Beside the touch screen of a public robot stands a slim case with two card readers. This part forms the case's back and ties it to the screen.

Datum: the middle of the screen housing's flat back; x toward the readers, y up.

- The screen offers two M4 threads at (190, ±40). The flat back ends near x 227.
- The case covers x 236.5 to 351 and y ±143. It takes 2.9 mm tapping screws at x 244.5 and 343, y ±135.
- The swipe reader has M3 threads at (278, 30) and (278, 110); the identity card reader at (294, -106) and (294, -26).
- A visitor may press anywhere on the case with 80 N, toward the back.
- It is seen from behind, and should match white covers.
- Indoors; 100 a year.

All the fixing points lie in one plane, so a flat plate is enough, with no bends. I cut it by laser from 3 mm 5052 aluminium and paint it white.

The main field, 114.5 x 286 mm, closes the case exactly. A tongue, 120 mm high, reaches behind the screen to the two M4 threads and 20 mm beyond them, so its end bears on the housing when the case is pressed.

The worst bending comes from a push at the outer edge, 161 mm from those screws: 80 N x 161 mm over a section 111 mm wide and 3 thick is about 77 MPa, which the alloy bears without a lasting bend. The edge then gives by about 5 mm, and a corner by more, because the tongue twists. I accept that springiness, since a thicker plate would add weight at the end of the lever.

Holes of 4.5 mm for M4 and 3.4 mm for the smaller screws leave room to align the readers.

The part in OpenSCAD (millimetres):

```openscad
// Reader plate.

$fn = 96;

READER_X = [236.5, 351];
READER_H = 286;
READER_SLOT_X = 278;
READER_PLATE_T = 3;
READER_SCREWS = [for (x = [READER_X[0] + 8, READER_X[1] - 8], y = [-135, 135]) [x, y]];
READER_LUGS = [[190, -40], [190, 40]];
SWIPE_AT = [READER_SLOT_X, 70];
ID_READER_AT = [294, -66];
READER_UNIT_PITCH = 80;
// holes for screws, ISO 273 medium
CLEAR_3 = 3.4;
CLEAR_4 = 4.5;

module circles(points, d) {
    for (p = points)
        translate(p)
            circle(d = d);
}

module rounded_rectangle(w, h, r) {
    offset(r = r)
        square([w - 2 * r, h - 2 * r], center = true);
}

READER_MID = (READER_X[0] + READER_X[1]) / 2;
READER_W = READER_X[1] - READER_X[0];
READER_UNIT_SCREWS = [
    for (p = [SWIPE_AT, ID_READER_AT], v = [-READER_UNIT_PITCH / 2, READER_UNIT_PITCH / 2])
        p + [0, v]
];

// The reader's back, with a tongue that is screwed behind the screen.
module reader_plate() {
    translate([0, 0, -READER_PLATE_T])
        linear_extrude(height = READER_PLATE_T)
            difference() {
                union() {
                    translate([READER_MID, 0])
                        rounded_rectangle(READER_W, READER_H, 2);
                    translate([READER_LUGS[0][0] + 20, 0])
                        rounded_rectangle(80, 120, 8);
                }
                circles(READER_LUGS, CLEAR_4);
                circles(concat(READER_SCREWS, READER_UNIT_SCREWS), CLEAR_3);
            }
}

reader_plate();
```
